At four places on a crawler's track frames an 8 mm plate hangs on a round post, and a cap has to keep it there. The post fills a 16 mm hole in the plate and ends 0.5 mm below the plate's face, with an M6 thread 14 mm deep in its end; the flat round the hole is 31 mm across. If the loaded machine leans on one track, 1,100 N tries to draw the plate off the post, and stones and sewage pass the outside, so nothing should stand up that could catch; 400 caps are used a year.

I turn a disc from 6061 bar, 27 mm across and 4.5 mm thick, and powder coat it. It overlaps the 16 mm hole by 5.5 mm all round, which gives 370 mm² of seat: 1,100 N is 3 MPa there. Since the post ends below the plate's face, the screw's pull goes into the plate and not into the post.

The centre is countersunk for an M6 screw, 13.44 mm across at the face, so the head lies flush. The sink is 3.42 mm deep and leaves about 1 mm of straight 6.6 mm bore beneath, which is why the disc is not thinner. The outer edge is bevelled, 0.8 mm on both legs, so that stones slide off.

The model, in CadQuery:

```python
"""Post cap."""

import cadquery as cq

CLEAR = {2: 2.4, 2.5: 2.9, 3: 3.4, 4: 4.5, 5: 5.5, 6: 6.6, 8: 9.0}  # ISO 273 medium


def turned(*profile):
    """A body of revolution about z through (diameter, z)."""
    points = [(d / 2, z) for d, z in profile]
    return cq.Workplane("XZ").polyline(points).close().revolve(360, (0, 0), (0, 1))


def make_post_cap():
    """Clamps the plate on its post under a countersunk M6 screw; z = 0 is the face that lies on the plate."""
    return turned((CLEAR[6], 0), (27, 0), (27, 3.7), (25.4, 4.5), (13.44, 4.5), (CLEAR[6], 4.5 - 3.42))


result = make_post_cap()
```
